- Three plastic rollers lead cover film through a tape feeder. Each needs a fixed axle that also keeps it from sliding off.
- Roller: 12.4 mm long. Its moulded bore widens from 4.11 mm at the casting to 4.35 mm at the free end. It must spin freely.
- Support: on one side only, a die-cast aluminium boss with a 3 mm reamed hole. The shallowest of the three holes is 4 mm deep and open behind.
- Load: film pulled with up to 4.3 N. Turned right back on itself it would press with 2 × 4.3 = 8.6 N, at mid-roller.
- Rollers are changed rarely, so the axle may be permanent.
- Paper dust, 15 to 35 °C.
- Quantity: 9,000 a year, three to a feeder.

Held at one end only, the axle has to be stiff enough for the film and set its own depth when pressed in. It is turned in one chucking from free-cutting steel and nickel plated against rust.

- **Journal:** 3.95 mm, which leaves 0.16 mm in the narrow end of the roller's bore. It is 12.7 mm long, so a 12.4 mm roller has 0.3 mm of end play.
- **Stem:** 3.03 mm, a press fit in the 3 mm hole. At 4 mm long it fills the shallowest seat without standing out behind.
- **Step:** the journal is almost 0.5 mm larger in radius than the stem. This shoulder lands on the boss and fixes the end play without a gauge.
- **Head:** 6 × 1 mm. It overlaps the 4.35 mm end of the bore by about 0.8 mm all round.

The stem is the weakest section: 8.6 N × 6.35 mm = 55 N·mm, or about 20 MPa. That is far below what this steel carries.

The model, in build123d:

```python
"""Idler pin."""

from build123d import *

PLAY, GRIP = 0.05, 0.03                  # off a running shaft; on a pressed one
IDLER_LENGTH = 12.4


def turned(start, *steps, hole=0, ends=(0.3, 0.3)):
    """A round piece along z from start: (diameter, length) steps, (diameter, length, far diameter) cones, and a chamfer at each end."""
    corners, z = [(hole / 2, start)], start
    for diameter, length, *far in steps:
        corners += [corner for corner in ((diameter / 2, z), ((far or [diameter])[0] / 2, z + length)) if corner not in corners]
        z += length
    with BuildPart() as piece:
        with BuildSketch(Plane.XZ) as section:
            Polygon(*corners, (hole / 2, z), align=None)
            for corner, size in zip((corners[1], corners[-1]), ends):
                if size:
                    chamfer(section.vertices().sort_by_distance(corner)[0], size)
        revolve(axis=Axis.Z)
    return piece.part


result = turned(-4, (3 + GRIP, 4), (4 - PLAY, IDLER_LENGTH + 0.3), (6, 1))
```
